Two drives in a welding robot's wrist each have a first gear stage, and this is its larger gear. With two in each robot, 6,000 are needed a year.

Distances count from the face of the shaft's front bearing, toward the motor.
- Motor pinion: 20 teeth, module 0.8, 20° pressure angle, hardened, each tooth thinned by 0.056 mm. Its teeth lie from 1 to 12. Centre distance 23.6 mm.
- Shaft: 10 mm, ending at 10.5, with a 3 mm key 8 long. An M4 screw with a 14 mm washer clamps gear and bearing ring together.
- The bearing's inner ring is 18.4 mm across at its face. The outer ring and the housing are level with it and stand still.
- The gear turns in a pocket of 34.4 mm.
- Play between the teeth about 0.11 mm.
- 2.5 N m at the peak, 3,000 rpm, in oil.

A centre distance of 23.6 at module 0.8 makes 59 teeth in all, so this gear has 39. Its tips are 32.8 across, 0.8 a side inside the pocket.

At the peak the teeth carry 2.5 / 0.0156 = 160 N. They are 8 mm wide and lie from 3 to 11, wholly within the pinion's 11, so small errors along the shaft don't shorten the contact.

The 3 mm below the teeth is a hub of 17 mm. It lands on the bearing's inner ring alone, and lifts the teeth clear of the outer ring and housing, which stand still. Above the keyway it keeps 2.1 mm of steel.

The length of 11 ends 0.5 beyond the shaft, so the washer presses on the gear.

It is turned from 16MnCr5 bar, hobbed and case-hardened, to match a hardened pinion. Thinning each tooth by 0.056 gives the 0.11 of play together with the mate.

The part in CadQuery (millimetres):

```python
"""Wrist wheel."""

import math
import cadquery as cq

KEY = {8: (2, 1), 10: (3, 1.4), 11: (4, 1.8), 19: (6, 2.8), 24: (8, 3.3)}  # DIN 6885, by shaft: width, depth in the hub


class Spur:
    """A 20 degree spur gear; its hub starts at z = 0 and the teeth follow. thin: its share of the backlash, in modules."""

    def __init__(self, module, teeth, width, hub, hub_l, bore, thin=0.06):
        self.module = module
        self.teeth = teeth
        self.width = width
        self.hub = hub
        self.hub_l = hub_l
        self.bore = bore
        self.thin = thin

    @property
    def radius(self):
        return self.module * self.teeth / 2

    @property
    def length(self):
        return self.hub_l + self.width


WRIST_WHEEL = Spur(0.8, 39, 8, 17, 3, 10, 0.07)


def polar(radius, angle):
    return radius * math.cos(math.radians(angle)), radius * math.sin(math.radians(angle))


def teeth_of(gear):
    """The outline of an involute gear, one tooth on +x."""
    base, root, tip = gear.radius * math.cos(math.radians(20)), gear.radius - 1.25 * gear.module, gear.radius + gear.module
    involute = lambda r: math.sqrt(max(r / base, 1) ** 2 - 1) - math.acos(min(base / r, 1))
    half = lambda r: math.degrees((math.pi * gear.module / 2 - gear.thin * gear.module) / (2 * gear.radius) + involute(gear.radius) - involute(r))
    foot, step = root + 0.3 * gear.module, 360 / gear.teeth
    spread = half(foot) + math.degrees(0.25 * gear.module / root)
    radii = [foot + (tip - foot) * k / 4 for k in range(5)]
    outline = cq.Workplane("XY", origin=(0, 0, gear.hub_l)).moveTo(*polar(root, -spread))
    for k in range(gear.teeth):
        at = lambda r, angle: polar(r, k * step + angle)
        outline = (
            outline
            .lineTo(*at(foot, -half(foot)))
            .spline([at(r, -half(r)) for r in radii[1:]], includeCurrent=True)
            .threePointArc(at(tip, 0), at(tip, half(tip)))
            .spline([at(r, half(r)) for r in radii[-2::-1]], includeCurrent=True)
            .lineTo(*at(root, spread))
            .threePointArc(at(root, step / 2), at(root, step - spread))
        )
    return outline.close()


def gear_blank(gear, edge=0.3):
    """The turned blank of a spur gear, with every outside corner chamfered."""
    bore, hub, tip = gear.bore / 2, gear.hub / 2, gear.radius + gear.module
    return (
        cq.Workplane("XZ")
        .polyline([
            (bore + edge, 0), (hub - edge, 0), (hub, edge), (hub, gear.hub_l),
            (tip - edge, gear.hub_l), (tip, gear.hub_l + edge),
            (tip, gear.length - edge), (tip - edge, gear.length),
            (bore + edge, gear.length), (bore, gear.length - edge), (bore, edge),
        ])
        .close()
        .revolve(360, (0, 0), (0, 1))
    )


gear = WRIST_WHEEL

gaps = (
    cq.Workplane("XY", origin=(0, 0, gear.hub_l))
    .circle(gear.radius + 2 * gear.module)
    .extrude(gear.width)
    .cut(teeth_of(gear).extrude(gear.width))
)

width, depth = KEY[gear.bore]
keyway = cq.Workplane("XY").box(gear.bore / 2 + depth, width, gear.length, centered=(False, True, False))

result = gear_blank(gear).cut(gaps).cut(keyway)
```
